- Holds an air brake's ring piston from turning, without any play, yet lets it move 0.85 mm along its axis.
- Datum: the brake's axis, with one piston fixing at 0 degrees.
- Clamped flat between two 300 mm flanges by eight M8 screws on a 280 mm circle, the first at 22.5 degrees. Inside 257 mm it is free, with 1.5 mm of room on the side it moves to.
- Piston: four M6 threads on a 243 mm circle, at 0, 90, 180 and 270 degrees, each with a 12 mm washer between plate and piston. The screws' heads move in 12 mm pockets, 5 mm deep, in the flange on the other side.
- Twenty 8 mm springs pass through on the same circle, in rows of five at 6 degree steps, centred on 45, 135, 225 and 315 degrees.
- A 228 mm disc turns in the same plane.
- Torque from the piston: 440 N m.
- Dry. 150 a year.

Pins in slots would have play, and the axis would jump by it under each cut. So the plate itself bends: four curved leaves, each screwed to the piston at its middle and joined to the clamped ring at both ends.

A leaf is 11 mm wide, from radius 116 to 127, and clears the disc by 2 mm. A 2 mm slit frees it for 25 degrees to each side, 53 mm along the arc. In spring steel 0.76 mm thick, 0.85 mm of travel over the 47 mm beyond the washer bends it to 3 × 206,000 × 0.76 × 0.85 / 47² = 180 MPa.

The torque puts 440 / (4 × 0.1215) = 905 N on each screw. Even if all of it crossed the 3.3 mm² beside the hole, that is 270 MPa.

Windows between the leaves pass the springs. The outline is cut by laser from strip that is already hard, so the plate stays flat.

The model, in build123d:

```python
"""Strap plate. Its ring is clamped between anvil and cylinder. The piston is screwed to the middle of each leaf; the springs stand between the leaves."""

from math import cos, radians, sin
from build123d import *

CYLINDER_D = 300
CYLINDER_CIRCLE = 280
STRAPS, STRAP_R, STRAP_W, STRAP_T, STRAP_SLIT = 4, 121.5, 11, 0.76, 2  # leaves that let the piston stroke and hold it from turning without play
STRAP_FREE, STRAP_END = 25, 30  # degrees to each side of a leaf's screw
CLEAR = {3: 3.4, 4: 4.5, 5: 5.5, 6: 6.6, 8: 9, 10: 11, 12: 13.5, 16: 17.5}
ON_BASE = (Align.CENTER, Align.CENTER, Align.MIN)


def polar(r, angle):
    return r * cos(radians(angle)), r * sin(radians(angle))


def circle(d, count, z=0, start=0):
    return [Pos(*polar(d / 2, start + 360 * k / count), z) for k in range(count)]


CYLINDER_HOLES = circle(CYLINDER_CIRCLE, 8, 0, 22.5)
STRAP_HOLES = circle(2 * STRAP_R, STRAPS)


def boss(places, d, height, mode=Mode.ADD):
    with Locations(*places):
        Cylinder(d / 2, height, align=ON_BASE, mode=mode)


inner, outer = STRAP_R - STRAP_W / 2, STRAP_R + STRAP_W / 2 + STRAP_SLIT
with BuildSketch() as window:
    Circle(outer)
    with PolarLocations(0, STRAPS):
        Polygon((0, 0), polar(CYLINDER_D, -STRAP_END), polar(CYLINDER_D, STRAP_END), align=None, mode=Mode.SUBTRACT)
    Circle(inner)
    fillet([v for v in window.vertices() if abs(v.Y) > 1], 3)
with BuildPart() as plate:
    with BuildSketch():
        Circle(CYLINDER_D / 2 - 0.25)
        add(window.sketch, mode=Mode.SUBTRACT)
        with PolarLocations(0, STRAPS):
            SlotArc(Edge.make_circle(outer - STRAP_SLIT / 2, start_angle=-STRAP_FREE, end_angle=STRAP_FREE), STRAP_SLIT, mode=Mode.SUBTRACT)
    extrude(amount=STRAP_T)
    boss(STRAP_HOLES, CLEAR[6], STRAP_T, Mode.SUBTRACT)
    boss(CYLINDER_HOLES, CLEAR[8], STRAP_T, Mode.SUBTRACT)

result = plate.part
```
